A camera pod swings between the two cheeks of an aluminium fork, on a 10 mm hardened trunnion at each side. This part sits in the cheek, carries the trunnion and keeps sewage out of both fork and pod. The seals wear, so it must come out from the cheek's outer side.

Distances are from the fork's middle plane. The cheek runs from 30 to 36, with a 23 mm bore and a 33.2 mm recess, 1.2 deep, at its outer face. A collar on the trunnion starts at 36. The pod's side is at 29 and has a 21 mm recess down to 23.6. On one side a 2 mm pin stands out of the cheek, 14.5 ahead of the axis, and a 37 mm gear on the trunnion starts at 36.6.

Each side takes 450 N when the crawler falls on its camera. The swing is 135 degrees each way at 45 degrees/s. Up to 10 m of water outside, 0.5 bar of gas inside. Yearly need: 120.

There are only 6 mm of cheek, too little for a bearing and two seals, so the sleeve reaches into the pod's recess. Its 20 mm nose ends at 24.1 and leaves 0.5 mm all round. Nothing rubs, and grit has to find its way through that gap.

Two 10 x 17 x 3 lip seals lie back to back in the nose, one against water and one against gas. Behind them a 10 x 19 x 5 ball bearing sits flush with the outer face. All go in from the flange, in bores that widen outward.

An O-ring on the 23 mm part seals it in the cheek. The flange is 33 mm across and 1.2 thick, with two countersunk M2 screws, two tapped holes for jacking it out and a hole that lets the pin through.

It is turned from both ends in 6061-T6 and anodised, as the fork round it is aluminium too.

The part in FreeCAD (millimetres):

```python
"""Sleeve. Holds both lip seals and the bearing, which go in from the flange; an O-ring seals it in the fork."""

import math
import FreeCAD as App
import Part
from FreeCAD import Vector

CLEAR = {2: 2.2, 2.5: 2.7, 3: 3.4, 4: 4.5, 5: 5.5, 6: 6.6}  # clearance holes
SINK = 2.24  # ISO 10642 head, in diameters
LEAD, LEAD_SMALL = 0.5, 0.3  # lead-in chamfers
RUN = 0.04
THIN_GLAND_W = 1.5
THIN_GLAND_H = 0.75
POCKET_Y = 36
STOP_R = 14.5
STOP_D = 2
SLEEVE_D, SLEEVE_FACE_Y, SLEEVE_FLANGE, SLEEVE_RING_Y = 23, 29.4, (33, 1.2), 32.5
SLEEVE_NOSE_D, SLEEVE_TIP, SLEEVE_BORE = 20, 24.1, 10.6  # in the pod's recess it makes a labyrinth before the seals
SLEEVE_PCD = 27.2
JACK = 2
SWING_BEARING = (10, 19, 5)  # 6800
SWING_SEAL, SWING_SEAL_Y = (10, 17, 3), 27.8  # two back to back


def polar(radius, angle, z):
    return Vector(radius * math.cos(math.radians(angle)), radius * math.sin(math.radians(angle)), z)


def half_section(*corners):
    """Half the section of a turned piece through (diameter, z); a third number chamfers that corner."""
    places, points = [Vector(corner[0] / 2, 0, corner[1]) for corner in corners], []
    for k, (corner, place) in enumerate(zip(corners, places)):
        beside = (places[k - 1], places[(k + 1) % len(places)])
        points += [place + (other - place).normalize() * corner[2] for other in beside] if len(corner) > 2 else [place]
    return Part.Face(Part.makePolygon(points + [points[0]]))


def groove(d, floor_d, z, width):
    """Corners of a groove about z, for a half section that runs upward."""
    return [(d, z - width / 2), (floor_d, z - width / 2), (floor_d, z + width / 2), (d, z + width / 2)]


def drilled(place, d, depth):
    return Part.makeCylinder(d / 2, depth, place - Vector(0, 0, depth))


def coned(place, d, hole):
    """A 90 degree countersink or lead-in of diameter d on a hole."""
    depth = (d - hole) / 2
    return Part.makeCone(hole / 2, d / 2, depth, place - Vector(0, 0, depth))


def countersunk(place, size, depth):
    return drilled(place, CLEAR[size], depth).fuse(coned(place, SINK * size, CLEAR[size]))


SLEEVE_SCREWS, SLEEVE_JACKS = ([polar(SLEEVE_PCD / 2, angle + turn, POCKET_Y) for turn in (0, 180)] for angle in (45, 135))
SLEEVE_SEAT_Y, SWING_BEARING_Y = POCKET_Y - SLEEVE_FLANGE[1], POCKET_Y - SWING_BEARING[2]

(flange_d, flange_t), outside, lip = SLEEVE_FLANGE, SLEEVE_D - RUN, SWING_SEAL_Y - SWING_SEAL[2]
section = half_section(
    (SLEEVE_BORE, SLEEVE_TIP), (SLEEVE_NOSE_D, SLEEVE_TIP, LEAD_SMALL), (SLEEVE_NOSE_D, SLEEVE_FACE_Y), (outside, SLEEVE_FACE_Y, LEAD),
    *groove(outside, SLEEVE_D - 2 * THIN_GLAND_H, SLEEVE_RING_Y, THIN_GLAND_W), (outside, SLEEVE_SEAT_Y), (flange_d, SLEEVE_SEAT_Y), (flange_d, POCKET_Y),
    (SWING_BEARING[1], POCKET_Y, LEAD_SMALL), (SWING_BEARING[1], SWING_BEARING_Y), (SWING_SEAL[1], SWING_BEARING_Y, LEAD_SMALL), (SWING_SEAL[1], lip), (SLEEVE_BORE, lip))
sleeve = section.revolve(Vector(0, 0, 0), Vector(0, 0, 1), 360)

holes = [countersunk(place, 2, flange_t) for place in SLEEVE_SCREWS]
holes += [drilled(place, JACK, flange_t) for place in SLEEVE_JACKS]
holes.append(drilled(Vector(STOP_R, 0, POCKET_Y), CLEAR[STOP_D], flange_t))

result = sleeve.cut(holes)
Part.show(result)
```
